- Closes the top of a 19-inch controller with mains parts inside, and comes off for wiring.
- Datum: the back of the front panel (y = 0, into the rack), the unit's centreline, and the case's top edge (z = 0).
- Case sides: 1.5 mm steel, 427 apart inside, from y = 5 to 400. Each has Ø3.4 holes at y = 40, 200 and 360, z = −10, for M3 screws from outside.
- Rear wall: its outer face is at y = 400 and its top edge at z = −1.5. Its side lips reach forward to y = 384.
- Nothing may stand above z = 0.
- Load: its own weight and a hand leaning on it.
- It must conduct to the earthed case.
- Indoor rack. 100 a year.

This is a flat cover with two edges to screw into, so it is laser-cut from 1.5 mm steel and bent twice. Zinc plating resists rust and still conducts to the case.

The flanges turn down 16 mm and lie inside the case's sides, 426.4 mm over all. The full 427 mm between the sides would leave no play, while bending holds lid and case to only about ±0.3 mm each. The 0.6 mm of play takes up both, so that the lid drops in without forcing the sides apart. Six M3 clinch nuts sit in the flanges, 10 mm below the top, so the screws go in from outside and nothing loose falls among the mains parts. As they tighten, they draw flange and side together, which also makes the earth contact.

The top sheet runs from y = 1 to 400, over the rear wall's edge. The flanges are shorter, from y = 5 to 382, so they end 2 mm before the rear wall's lips. Where the top goes on past the flanges it is 418.4 mm wide, which keeps it clear of the bends.

At 1.5 mm the top is flush with the case, since the rear wall's edge is as much lower.

The part in OpenSCAD (millimetres):

```openscad
// Controller lid.

$fn = 96;
eps = 0.01;

CLINCH_HOLE = 4.2;
CTRL_W = 430;
CTRL_D = 400;
CTRL_T = 1.5;
CTRL_LIP = 16;
LID_PLAY = 0.6;  // between the case's sides, for the tolerance of the bends
CTRL_LID_SCREWS = [for (y = [40, 200, 360]) [0, y, -10]];

half = (CTRL_W - LID_PLAY) / 2 - CTRL_T;
start = 5;

// A section from the given bottom up to the given top, its upper corners rounded.
module arch(w, bottom, top, r) {
    hull() {
        for (x = [r - w / 2, w / 2 - r])
            translate([x, top - r])
                circle(r);
        translate([-w / 2, bottom])
            square([w, top - r - bottom]);
    }
}

// Bent sheet: a channel open downwards, with the inside radius r, that runs along -y.
module folded(w, lip, t, length, r) {
    rotate([90, 0, 0])
        linear_extrude(length)
            difference() {
                arch(w, -lip, 0, r + t);
                arch(w - 2 * t, -lip - eps, -t, r);
            }
}

module clinch_holes(d, points, depth) {
    for (p = points)
        translate(p)
            rotate([0, 90, 0])
                cylinder(d = d, h = depth, center = true);
}

difference() {
    union() {
        translate([0, CTRL_D - CTRL_LIP - 2, 0])
            folded(2 * half, CTRL_LIP, CTRL_T, CTRL_D - start - CTRL_LIP - 2, CTRL_T);
        translate([4 - half, 1, -CTRL_T])
            cube([2 * half - 8, CTRL_D - 1, CTRL_T]);
    }
    clinch_holes(CLINCH_HOLE, CTRL_LID_SCREWS, CTRL_W);
}
```
